Inside the forearm carrier of a robot arm a small servo motor drives a gear by a toothed belt. This part hangs the motor from a ledge and lets the belt be tensioned. Datum: the motor's axis at its front face.

- Motor: 28 mm square, pilot 20 mm, four screw holes for M2.5 on a 33 mm circle. Its body runs rearward.
- Its pulley starts 6 mm ahead of the front face.
- Ledge: level, 17 mm above the axis, with two M3 threads 20.6 mm to the right, 14 and 30 mm behind the front face.
- The gear's axis is 24 mm to the left and 30 mm above, parallel. The motor must move 3 mm to tension the belt.
- The belt pulls with 33 N at the motor's peak, besides its tension.
- 400 a year.

An angle does the job: an upright leg in front of the motor and a level foot running back over it to the ledge. It is laser cut from 3.04 mm DC01 sheet and bent once, which needs no tool of its own.

The leg is 30 mm wide. It has a 20.2 mm hole for the pilot and four tapped M2.5 holes, nearly seven turns of thread each. The upper two end 1.1 mm from the bend and the pilot hole 3.9 mm, where two thicknesses, 6 mm, are usual: bending would pull them out of shape. So the laser cuts the pilot hole 2 mm too small, and after bending it is bored to size and the four M2.5 holes are drilled and tapped. At 3.04 mm it stays clear of the pulley. The foot is 40 mm long and passes 3 mm over the motor's body. An ear at its side reaches 24 mm from the motor's axis, onto the ledge.

The two screw slots in the ear run sideways and are open at its edge. Sliding the bracket to the right draws the motor away from the gear and tightens the belt.

CAD program (CadQuery, mm):

```python
"""Motor bracket.

Origin: the corner where the outer faces of leg and foot would meet, straight above the motor's axis. X runs rearward, Y down, Z to the right.
The brief's datum lies at (3.04, 20.12, 0). Names such as UP and LEFT hold in the arm's frame, not in this one.
"""

import math
import cadquery as cq

ELBOW_OFFSET = 130
CLEAR = {2.5: 2.9, 3: 3.4, 4: 4.5, 5: 5.5, 6: 6.6, 8: 9}
NOSE_X = 48
BARREL_SEAM = 118
BRACKET_T = 3.04
BRACKET_SCREWS = [(-20, -45), (-36, -45)]
G17 = dict(t=22, screw=3)
M28 = dict(pilot=20, circle=33, screw=2.5, reach=16)
TENSION = 3  # travel of the bracket in its slots
C3 = dict(t=5, spigot=6)  # the seat of a gear carrier or stub shaft


def polar(r, angle, centre=(0, 0)):
    return centre[0] + r * math.cos(math.radians(angle)), centre[1] + r * math.sin(math.radians(angle))


BELT_SPAN = dict(J1=54.7, J2=128.6, J3=76.4, J4=38.7, J5=96)  # for belts of 261, 408, 258, 183 and 282
J4_MOTOR_ANGLE = 231
BULKHEAD_X, BULKHEAD_T = NOSE_X - G17["t"] - G17["screw"], C3["t"] + C3["spigot"]
J4_MOTOR = cq.Vector(BULKHEAD_X - BULKHEAD_T - M28["reach"] - 2, *polar(BELT_SPAN["J4"], J4_MOTOR_ANGLE, (0, ELBOW_OFFSET)))


def angle_sheet(t, leg, foot, half):
    """A sheet bent square, inside radius t: the heel at the origin, the leg along Y and the foot along X."""
    return (
        cq.Workplane("XY")
        .polyline([(0, 0), (foot, 0), (foot, t), (t, t), (t, leg), (0, leg)])
        .close()
        .extrude(half, both=True)
        .edges(cq.selectors.NearestToPointSelector((t, t, 0)))
        .fillet(t)
        .edges(cq.selectors.NearestToPointSelector((0, 0, 0)))
        .fillet(2 * t)
    )


BRACKET_AT = cq.Vector(J4_MOTOR.x + BRACKET_T, J4_MOTOR.y, BARREL_SEAM - 1 + BRACKET_T)
BRACKET_DROP = BRACKET_AT.z - J4_MOTOR.z
BRACKET_LEG, BRACKET_FOOT, BRACKET_HALF = BRACKET_DROP + 14.5, 40, 15
BRACKET_SLOTS = [(BRACKET_AT.x - x, BRACKET_AT.y - y) for x, y in BRACKET_SCREWS]


def bracket_ear():
    """The part of the bracket's foot that lies on the ledge."""
    return (
        cq.Workplane("XZ", origin=(10, 0, 0))
        .rect(BRACKET_FOOT - 10, BRACKET_SLOTS[0][1] + 3.5, centered=False)
        .extrude(-BRACKET_T)
        .edges("|Y")
        .fillet(2)
    )


def bracket_slots():
    """Open at the ear's outer edge."""
    return (
        cq.Workplane("XZ")
        .pushPoints([(x, z + TENSION / 2) for x, z in BRACKET_SLOTS])
        .slot2D(2 * TENSION + CLEAR[3], CLEAR[3], 90)
        .extrude(-BRACKET_T)
    )


bracket = (
    angle_sheet(BRACKET_T, BRACKET_LEG, BRACKET_FOOT, BRACKET_HALF)
    .union(bracket_ear())
    .cut(bracket_slots())
)

# pilot and motor screws
motor_face = cq.Workplane("YZ", origin=(BRACKET_T, BRACKET_DROP, 0))
bracket = (
    bracket
    .copyWorkplane(motor_face)
    .pushPoints([(0, 0)])
    .hole(M28["pilot"] + 0.2)
    .copyWorkplane(motor_face)
    .polarArray(M28["circle"] / 2, 45, 360, 4)
    .hole(M28["screw"])
)

result = bracket
```
